The front wall of a 950 °C heating room has two layers, 200 mm deep together. This is the inner one. A horizontal steel retort passes through it, and the front ends of six heaters hang on it. Zero is the retort's axis.

- The outer lining bounds it at ±465 sideways and at heights −407 and +408.
- Cold, the retort is Ø510; over the front 19 mm of this layer it widens to Ø521. When hot it grows by 4.5 in radius and lifts by 1; soft fibre has to fill the gap round it at all times.
- Six ceramic heater carriers plug in from the hot side at ±305, heights −148.75, 1.25 and 151.25. Their roots are Ø47.8 and 49 long; a Ø66 collar bears on the wall's face.
- Each carrier brings about 15 N, some 30 mm in front of the face.
- The side walls of the hot layer end 12 short of its hot face; fibre blanket is squeezed into that joint.
- 15 a year.

One board does three jobs here: it insulates, lets the retort through and holds the heaters' front ends. I make it from ceramic fibre board 100 mm thick, half of the wall, and in one piece of 930 × 815, so that it closes the ends of the side walls without a joint of its own.

The opening is Ø540. That leaves 15 mm for soft fibre round the cold retort, and about 4 at the tightest place, where the hot retort widens at the front. It could hardly be larger: the middle carriers' collars reach in to 305 − 33 = 272 from the axis, and the opening's edge is at 270.

The six sockets are Ø48 and 50 deep, which gives the roots a light fit for cement. Half the board's thickness stays behind them, so no socket becomes a hole for heat. Between a middle socket and the opening 11 mm of board remain, enough for a load of 15 N.

The outline is sawn, the opening routed and the sockets sunk from the hot face.

CAD program (CadQuery, mm):

```python
"""Carrier board. The inner front board, into which the carriers of the wall heaters are let."""

import cadquery as cq

SIDES = (-1, 1)
WIDTH = 1300
LEG_WALL = 4
POST = 60
BAR = 40
POST_X = WIDTH / 2 - LEG_WALL - POST / 2
INNER_X = POST_X - POST / 2
CASE_Z0 = 650
FRAME_TOP = 1648
FLOOR_T = 3
FLOOR_TOP, ROOF_Z = CASE_Z0 + FLOOR_T, FRAME_TOP - BAR
BOARD = 100
SIDE_BOARD = 120
FLOOR_BOARD = 40
LINING_X = INNER_X - 1
HOT_LAYER_X = LINING_X - SIDE_BOARD
BED_Z = FLOOR_TOP + FLOOR_BOARD
ROOM_TOP = ROOF_Z - 2 * BOARD
WIRE = 3
COIL_R = 18
TUBE_SEAT = 34.5
PACKING = 15
CARRIER_ROOT_D = 48
CARRIER_ROOT_L = 50
HEATER_TUBE_PLAY = 0.5
HEATER_TUBE_D = 2 * COIL_R - WIRE - HEATER_TUBE_PLAY
SEAT_LIFT = (TUBE_SEAT - HEATER_TUBE_D + HEATER_TUBE_PLAY) / 2
SIDE_COIL_X, SIDE_COIL_ZS = 305, (950, 1100, 1250)
AXIS_Z = 1100
RETORT_R = 250
RETORT_T = 5

WALL_CARRIERS = [(s * SIDE_COIL_X, z + SEAT_LIFT - AXIS_Z) for s in SIDES for z in SIDE_COIL_ZS]

board = (
    cq.Workplane("XY")
    .box(2 * HOT_LAYER_X, ROOM_TOP + BOARD - BED_Z, BOARD, centered=(True, False, False))
    .translate((0, BED_Z - AXIS_Z, 0))
    .faces(">Z")
    .workplane(origin=(0, 0, BOARD))
    .hole(2 * (RETORT_R + RETORT_T + PACKING))
    .pushPoints(WALL_CARRIERS)
    .hole(CARRIER_ROOT_D, CARRIER_ROOT_L)
)

result = board
```
